By this hub a hand lever turns an 8 mm shaft through 40°, which frees the ring of a coil winder. Lengths are in mm leftward from a fixed collar's face, angles anticlockwise from the rear, seen from the right: the shaft ends at 17.6 and has a flat over its last 8.5, 0.5 deep and at 270° when closed; the lever, a rod with an M6 thread, lies at 156° when closed, leans 30° away from the collar and points at the axis at 20.1, with its knob 47 from there; the collar carries a 3 mm stop pin, 4 long, at radius 9.5 and 270°, two sprung 2.5 mm balls at radius 9.4, 30° and 150°, that hold the lever open, and one end of a closing spring, 12.4 across, 8.5 long, with 1.2 mm legs at radius 5.6. A guard leaves a radius of 16, a hand may push 40 N, so 40 × 47 × cos 30° = 1,630 N mm, and 200 are needed a year for dry workshops.

Stop, detent, spring and lever all meet in this one piece, so it is a turned drum, 27 across and 31 long, in free-cutting steel, with the details milled and drilled.

The face toward the collar has a pocket 13.5 across and 8.5 deep that hides the spring, with a 1.3 mm hole for its leg. Round it runs a curved slot 3.04 wide whose ends meet the stop pin after 40°. A full push loads the pin with 1,630/9.5 = 172 N, about 15 N/mm² over the 3.9 mm that enter the slot. Two 2 mm holes at −10° and 110° come under the balls when the lever is open.

Behind the pocket the 8 mm bore takes the shaft, held by an M4 set screw on its flat. The lever's M6 thread is 8 long and starts beyond the shaft's end, which is why the drum is longer than the shaft needs. A 7 mm spot face gives the slanting hole a square mouth.

The model, in CadQuery:

```python
"""Release hub, drawn with the lever closed.
z = 0 is its face toward the collar, 0.1 to the left of the collar's own face; z points right, x to the rear."""

import math
import cadquery as cq


def polar(length, angle, start=(0, 0)):
    return (start[0] + length * math.cos(math.radians(angle)), start[1] + length * math.sin(math.radians(angle)))


PLAY = 0.04
EDGE = 0.3
PITCH = {3: 0.5, 4: 0.7, 5: 0.8, 6: 1, 8: 1.25, 10: 1.5}
CORE_HOLE = {3: 2.5, 4: 3.3, 5: 4.2, 6: 5, 8: 6.8, 10: 8.5}
POINT = 0.3  # height of a drill's point, in diameters
RELEASE_SWING = 40
DETENT_R = 9.4
DETENT_ANGLES = (30, 150)
DETENT_HOLE = 2
DETENTS = [polar(DETENT_R, a - RELEASE_SWING) for a in DETENT_ANGLES]
RELEASE_D = 8
RELEASE_HUB, RELEASE_HUB_BORE_L, RELEASE_SCREW_AT, RELEASE_ROD_AT = (27, 31), 18, 13, 20
RELEASE_ROD_ANGLE = 156
RELEASE_ROD_LEAN = 30
RELEASE_ROD = (7, 46)
LEVER_D = 6
STOP_PIN_D, STOP_PIN_R, STOP_SLOT_DEPTH, LEVER_SPOT_FACE = 3, 9.5, 4.5, 7
LEVER_SPRING = (5.6, 1.2, 8.5)
LEVER_SPRING_ROOM = 13.5
LEVER_LEG_HOLE = 1.3
LEG_HOLE_L = 3

RELEASE_SOCKET = cq.Plane(
    origin=(0, 0, -RELEASE_ROD_AT),
    normal=(
        *polar(math.cos(math.radians(RELEASE_ROD_LEAN)), RELEASE_ROD_ANGLE),
        -math.sin(math.radians(RELEASE_ROD_LEAN)),
    ),
)  # on the release hub


def turned(*points):
    """A turned piece, from (diameter, z) points."""
    return cq.Workplane("XZ").polyline([(d / 2, z) for d, z in points]).close().revolve(360, (0, 0, 0), (0, 1, 0))


def blind_drill(d, face, floor):
    return turned((0, face), (d, face), (d, floor), (0, floor - POINT * d))


def blind_finish(d, pilot, run_out, face, floor, lead):
    mouth = [(d + 2 * lead, face)] if lead else []
    end = floor - run_out
    return turned((0, face), *mouth, (d, face - lead), (d, floor), (pilot, floor), (pilot, end), (0, end - POINT * pilot))


def blind_tap(d, face, floor, lead=0.2, pitches=2):
    """The core hole runs that many pitches past the tap."""
    return blind_finish(d, CORE_HOLE[d], pitches * PITCH[d], face, floor, lead)


def blind_ream(d, face, floor, lead=0.2):
    """The drill runs on past the reamer."""
    return blind_finish(d, round(d - 0.2, 1), 0.6, face, floor, lead)


def arc_slot(plane, radius, start, end, width):
    middle, inner, outer = (start + end) / 2, radius - width / 2, radius + width / 2
    return (
        plane.moveTo(*polar(outer, start))
        .threePointArc(polar(outer, middle), polar(outer, end))
        .threePointArc(polar(width / 2, end + 90, polar(radius, end)), polar(inner, end))
        .threePointArc(polar(inner, middle), polar(inner, start))
        .threePointArc(polar(width / 2, start - 90, polar(radius, start)), polar(outer, start))
        .close()
    )


def make_release_hub():
    (d, length), (radius, _, coils) = RELEASE_HUB, LEVER_SPRING
    hub = turned((0, -length), (d - 4, -length), (d, 2 - length), (d, -EDGE), (d - 2 * EDGE, 0), (0, 0))

    # spring room, bore and the hole for the spring's leg
    room = LEVER_SPRING_ROOM
    hub = hub.cut(turned((0, 0), (room + 2 * EDGE, 0), (room, -EDGE), (room, -coils), (0, -coils)))
    hub = hub.cut(blind_ream(RELEASE_D, -coils, -RELEASE_HUB_BORE_L, lead=0))
    hub = hub.cut(blind_drill(LEVER_LEG_HOLE, -coils, -coils - LEG_HOLE_L).translate((radius, 0, 0)))

    # stop slot and detents
    slot_floor = cq.Workplane("XY", origin=(0, 0, -STOP_SLOT_DEPTH))
    slot = arc_slot(slot_floor, STOP_PIN_R, 270 - RELEASE_SWING, 270, STOP_PIN_D + PLAY)
    hub = hub.cut(slot.extrude(STOP_SLOT_DEPTH))
    for x, y in DETENTS:
        hub = hub.cut(blind_drill(DETENT_HOLE, 0, -DETENT_HOLE).translate((x, y, 0)))

    # cross hole for the screw
    hub = hub.cut(cq.Workplane("XZ", origin=(0, 0, -RELEASE_SCREW_AT)).circle(4 / 2).extrude(d))

    # leaning socket for the rod
    tap = blind_tap(LEVER_D, d, RELEASE_ROD[0] - 1.5)
    hub = hub.cut(cq.Workplane(obj=tap.val().moved(RELEASE_SOCKET.location)))
    spot_face = cq.Workplane(RELEASE_SOCKET).workplane(offset=d / 2).circle(LEVER_SPOT_FACE / 2).extrude(d / 2)
    return hub.cut(spot_face)


result = make_release_hub()
```
